Design the bearing housing for the centre pivot of a scissor lift's outer arm. The pivot carries 75 kN at every full-load lift and turns slowly through about 63°.

The datum is the arm's inner face, with distances positive outward. The arm is S355, 20 mm thick and 125 mm deep, and it needs at least 50 mm of steel left in its depth beside whatever hole you make. The bearing is a wrapped dry bush, 50 mm bore, 55 mm outside, 40 mm long, pressed in. The other arm's boss faces yours at -11 mm, and a retaining cap 70 mm in diameter sits at +31 mm. Neither may be rubbed. The housing must not work loose in the arm over 50,000 lifts. Two go in each table, 600 a year.

A 40 mm bush in a 20 mm arm needs a housing that stands out on both sides. The hub runs from -10 to +30 mm, which supports the bush over its full length and leaves 1 mm to the boss and to the cap.

It is turned from S355 tube, which welds readily to the arm. A 70 mm spigot passes right through the arm, so it can be welded on both faces. An 80 mm collar, 10 mm long, seats against the inner face and sets the depth.

The spigot leaves a 7.5 mm wall round the bush. With its 0.3 mm of fitting clearance, the hole leaves 54.7 mm of the arm's depth. A larger spigot would soon use up the 50 mm that must remain.

Welding pulls the bore out of round, so the 55 mm seat is reamed afterwards. Chamfers of 1 mm at both ends lead the bush in.

The model, in CadQuery:

```python
"""Pivot hub. z = 0 is the arm's inner face; z points inward, opposite to the brief's distances."""

import cadquery as cq

ARM_T = 20
PIVOT_BUSH = (50, 55, 40)
BOSS_D = 80
SPIGOT_D = 70
HUB_L = (PIVOT_BUSH[2] - ARM_T) / 2
PIVOT_HUB = (HUB_L, ARM_T + HUB_L, PIVOT_BUSH[1], 1)


def pivot_sleeve(collar, reach, bore, bevel):
    r, s = bore / 2, SPIGOT_D / 2
    return (
        cq.Workplane("XZ")
        .polyline([
            (r + 1, -reach), (s - bevel, -reach), (s, bevel - reach), (s, 0), (BOSS_D / 2, 0), (BOSS_D / 2, collar),
            (r + 1, collar), (r, collar - 1), (r, 1 - reach),
        ])
        .close()
        .revolve(360, (0, 0), (0, 1))
    )


result = pivot_sleeve(*PIVOT_HUB)
```
